A shelf is screwed to a hollow steel beam 40 mm deep with 2.5 mm walls. The M10 screws pass right through the beam and are tightened to 15 kN, which would draw its walls together. A distance piece round each screw has to take that force. The beam's holes will be cut to suit it. There are four screws on a vehicle and 30 vehicles a year, so 120 pieces. Rain reaches them.

The piece is a short strut with a hole. I saw it from S235 round tube, 16 mm outside with a 2.5 mm wall, which welds readily to the beam. The 11 mm bore gives the M10 screw 1 mm of play.

Its length is 40 mm, the full depth of the beam, so both ends finish flush and the clamping force goes straight through. The ring's area is 106 mm², so 15 kN presses it with 141 MPa. That is well below yield, but it also shows that the screw's tightening limit must be kept.

The piece itself needs no other machining. But the weld beads round its ends stand proud just where the shelf and the nuts seat, so they must be ground flush with the beam. What stays in the seam has to hold the shelf: an M10 nut is 16 mm across its flats and sits on the piece alone, so the screws' outward pull reaches the beam through the weld. With 600 N on the shelf's rail, 195 mm out, and the shelf's back plate tilting on an edge 19 mm below the two upper screws, each of these pulls with 600 × 195 / 19 / 2 = 3.1 kN. A seam 1 mm deep all round one end has 50 mm² and takes that with 61 MPa in shear, so both welds must run all round and still be at least 1 mm deep after grinding. The beam's powder coat then covers its ends.

The part in FreeCAD (millimetres):

```python
"""Beam sleeve. Welded through the front beam, so that a shelf screw can't crush it."""

import FreeCAD as App
import Part
from FreeCAD import Vector

UPRIGHT_TUBE_H = 40
SLEEVE_D = 16
SLEEVE_WALL = 2.5

bore = SLEEVE_D - 2 * SLEEVE_WALL

sleeve = Part.makeCylinder(SLEEVE_D / 2, UPRIGHT_TUBE_H)
result = sleeve.cut(Part.makeCylinder(bore / 2, UPRIGHT_TUBE_H))
Part.show(result)
```
